Full piles of five bins, 75 kg, roll sideways out of a stacker into a short roller store. Design the piece that closes the store's far end and holds that end up; 24 a year.

Heights are from the floor, widths from the store's centre line. Two side rails, 3 mm sheet with inner faces 139 mm out, butt against the piece between 235 and 325 mm high. Below, a cross bar with levelling feet has its top at 100 mm.

The last roller's top is at 282 mm. A bin's foot is 16 mm high, and above it the body steps out to a ledge, which should meet the stop. A photo sensor on the outside looks in at 305 mm, on the centre line, through an 8 mm hole; its M3 screws are 11 mm to each side.

The pile arrives at 0.1 m/s at most. About 400 N of its weight rests on this end.

Stop, rail end and leg all lie in one plane, so a single plate does all three: 6.35 mm S235, laser-cut, welded to the rails and the cross bar, then painted.

It is 284 mm wide, flush with the rails' outer faces, and stands from the bar at 100 mm up to 325 mm. The ledge comes in at about 298 mm, so the top 27 mm of the plate catch it. At 0.1 m/s the pile brings only 0.4 J.

A window 218 mm wide, from 125 to 255 mm high, takes out 1.4 kg where nothing bears. The legs left beside it are 33 mm wide: 400 N on 2 x 33 x 6.35 mm is 1 MPa. Its corners have a 15 mm radius.

The band above the window is 70 mm high, which leaves room for the sensor's hole. The plate is thick enough for its M3 threads to be cut directly.

CAD program (CadQuery, mm):

```python
"""Store end. The store's end stop and its leg."""

import cadquery as cq

GA11 = 3.04
PL6 = 6.35
SENSOR_HOLE = 11
STORE_Y = 139
STORE_Z = (235, 325)
STORE_LEG_Z = 100
STORE_SENSOR = (0, 305)

plate = (
    cq.Workplane("XY", origin=(0, 0, STORE_LEG_Z))
    .box(PL6, 2 * (STORE_Y + GA11), STORE_Z[1] - STORE_LEG_Z, centered=(False, True, False))
)

window = (
    cq.Workplane("XY", origin=(0, 0, STORE_LEG_Z + 25))
    .box(PL6, 2 * (STORE_Y - 30), STORE_Z[0] + 20 - (STORE_LEG_Z + 25), centered=(False, True, False))
    .edges("|X")
    .fillet(15)
)

sensor_seat = (
    cq.Workplane("YZ", origin=(0, *STORE_SENSOR))
    .circle(8 / 2)
    .pushPoints([(-SENSOR_HOLE, 0), (SENSOR_HOLE, 0)])
    .circle(3 / 2)
    .extrude(PL6)
)

result = plate.cut(window).cut(sensor_seat)
```
